Design the piece on the front of a crawler's body that carries the lower pivots of its camera lift. Heights count from the body's axle line and depths forward from its front face. The body offers M5 threads at ±20.5 mm across, 8.5 mm down, and two 3 mm dowels on the centre line at heights −5 and 20, standing 3 mm proud. Its lid ends 0.3 mm behind the face and is 42 mm high. The two lift arms have their inner faces 22 mm either side of the middle and are 4.76 mm thick. They turn on headed 8 mm bushes, 9.8 mm long and held by M4 screws, on an axis 11 mm forward and 49 mm up. With the lift down, a pocket 58 mm wide in the camera carrier comes to 18.6 mm forward. Each pivot carries up to 100 N, up or down, in sewage. One hundred a year.

The folded carrier allows 18.6 mm of depth, so the piece is 18 mm thick and 56 mm wide. Above the lid it narrows to 43.4 mm, which leaves 0.3 mm beside each arm.

That upper part also reaches 21.5 mm back over the lid, with 0.3 mm of air under it. It gives the pivots a solid block without resting on the lid, so the nose seats on the body alone. Each bush enters a bore 4.4 mm deep, with its M4 thread behind it. The bush bottoms there and leaves 0.3 mm under its head, so tightening the screw doesn't pinch the arm.

One dowel has a round hole and the other an upright slot, so the pair locates without fighting over its spacing. The M5 heads lie in pockets 5.5 mm deep, clear of the carrier. I mill it from 303 stainless, which needs no coating in sewage and holds the M4 threads well.

The model, in FreeCAD:

```python
"""Nose. The origin is the middle of the body, on the line of its axles; the front lies toward -y, and the body's front face at y = -152."""

import math
import FreeCAD as App
import Part
from FreeCAD import Vector

REAR = Vector(0, 1, 0)
FRONT = Vector(0, -1, 0)
SIDES = (1, -1)
PITCH = {2: 0.4, 2.5: 0.45, 3: 0.5, 4: 0.7, 5: 0.8, 6: 1.0, 8: 1.0, 12: 1.0, 20: 1.5, 33: 1.5}  # fine threads from M8 on
CLEARANCE = {2: 2.4, 2.5: 2.9, 3: 3.4, 4: 4.5, 5: 5.5, 6: 6.6}
DOWEL_PRESS = 0.03  # added to the hole and the slot, which slide onto the dowels
LEAD_IN = 0.4
SHEET_THICK = 4.76
LOCATOR, LOCATOR_DEEP = (3, 8), 5  # the dowels' diameter and length, and how far they are pressed into the body
LOCATOR_SLOT = 4  # the length of the slot for the second dowel
BODY_L = 304
LID_TOP = 42
NOSE_DOWELS = [(0, -5), (0, 20)]
NOSE_W, NOSE_FRONT, NOSE_BACK, NOSE_LOW, NOSE_TOP, NOSE_CHAMFER = 56, -170, -130.5, -18, 55, 4
NOSE_SPOTS, NOSE_SCALLOP = [(s * 20.5, -8.5) for s in SIDES], 5.5
PIVOT_Y = -163
PIVOT_Z = 49
ARM_X = 22
PIN_D = 8
BUSH_L = 9.8
SIDE_GAP, HEAD_GAP = 0.3, 0.3  # beside an arm and over the lid, and under the head of the arm's bush
BUSH_DEEP = BUSH_L - SHEET_THICK - SIDE_GAP - HEAD_GAP


def drill(point, out, d, depth):
    """A round hole from a face down; out points out of the face."""
    return Part.makeCylinder(d / 2, depth, point, -out)


def bore(point, out, d, depth):
    """A seat with a lead-in."""
    lead_in = Part.makeCone(d / 2 + LEAD_IN, d / 2, LEAD_IN, point, -out)
    return lead_in.fuse(drill(point - out * LEAD_IN, out, d, depth - LEAD_IN))


def tap(point, out, d, depth):
    """A blind thread, with its core hole two pitches deeper."""
    core = drill(point - out * depth, out, d - PITCH[d], 2 * PITCH[d])
    return drill(point, out, d, depth).fuse(core)


def both_sides(half):
    """Corners on the +x side, with their mirror images."""
    return half + [(-x, *rest) for x, *rest in half[::-1]]


def outline(points, y):
    """A polygon in (x, z) at the given y; a third number rounds that corner."""
    corners = [Vector(p[0], y, p[1]) for p in points]
    turns = []
    for k, p in enumerate(points):
        corner = corners[k]
        if len(p) == 3:
            before = (corners[k - 1] - corner).normalize()
            after = (corners[(k + 1) % len(corners)] - corner).normalize()
            half_angle = before.getAngle(after) / 2
            reach = p[2] / math.tan(half_angle)
            middle = corner + (before + after).normalize() * (p[2] / math.sin(half_angle) - p[2])
            turns.append((corner + before * reach, middle, corner + after * reach))
        else:
            turns.append((corner,))
    edges = []
    for turn, following in zip(turns, turns[1:] + turns[:1]):
        if len(turn) == 3:
            edges.append(Part.Arc(*turn).toShape())
        edges.append(Part.LineSegment(turn[-1], following[0]).toShape())
    return Part.Face(Part.Wire(edges))


def locator_slot(spot, y):
    """For the second dowel of a pair, which only keeps the piece from turning; the slot points at the first."""
    x, z = spot
    r = (LOCATOR[0] + DOWEL_PRESS) / 2
    end = LOCATOR_SLOT / 2
    straight = end - r
    a, b = Vector(x + r, y, z - straight), Vector(x + r, y, z + straight)
    c, d = Vector(x - r, y, z + straight), Vector(x - r, y, z - straight)
    return Part.Face(Part.Wire([
        Part.LineSegment(a, b).toShape(),
        Part.Arc(b, Vector(x, y, z + end), c).toShape(),
        Part.LineSegment(c, d).toShape(),
        Part.Arc(d, Vector(x, y, z - end), a).toShape(),
    ]))


ear = ARM_X - SIDE_GAP
half = [(7, NOSE_LOW, 3), (11, NOSE_LOW + 4, 4), (NOSE_W / 2, NOSE_LOW + 4, 4), (NOSE_W / 2, LID_TOP), (ear, LID_TOP), (ear, NOSE_TOP)]
nose = outline(both_sides(half), -BODY_L / 2).extrude(FRONT * (-BODY_L / 2 - NOSE_FRONT))
top = Part.makeBox(2 * ear, NOSE_BACK + BODY_L / 2, NOSE_TOP - LID_TOP - SIDE_GAP,
                   Vector(-ear, -BODY_L / 2, LID_TOP + SIDE_GAP))  # clear of the lid
nose = nose.fuse(top).removeSplitter()
front_edge = [e for e in nose.Edges if e.CenterOfMass.distanceToPoint(Vector(0, NOSE_FRONT, NOSE_TOP)) < 0.01]
nose = nose.makeChamfer(NOSE_CHAMFER, front_edge)

for x, z in NOSE_SPOTS:
    s = math.copysign(1, x)
    scallop = outline([(x - s * 10, z - 12), (x - s * 10, z + 8.5, 9.5), (x + s * 12, z + 8.5), (x + s * 12, z - 12)], NOSE_FRONT)
    nose = nose.cut(scallop.extrude(REAR * NOSE_SCALLOP))
    nose = nose.cut(drill(Vector(x, NOSE_FRONT, z), FRONT, CLEARANCE[5], -BODY_L / 2 - NOSE_FRONT))

for s in SIDES:
    out = Vector(s, 0, 0)
    nose = nose.cut(bore(Vector(s * ear, PIVOT_Y, PIVOT_Z), out, PIN_D, BUSH_DEEP))
    nose = nose.cut(tap(Vector(s * (ear - BUSH_DEEP), PIVOT_Y, PIVOT_Z), out, 4, 10))

x, z = NOSE_DOWELS[0]
nose = nose.cut(drill(Vector(x, -BODY_L / 2, z), REAR, LOCATOR[0] + DOWEL_PRESS, LOCATOR_DEEP - 1))
nose = nose.cut(locator_slot(NOSE_DOWELS[1], -BODY_L / 2).extrude(FRONT * (LOCATOR_DEEP - 1)))

result = nose.removeSplitter()
Part.show(result)
```
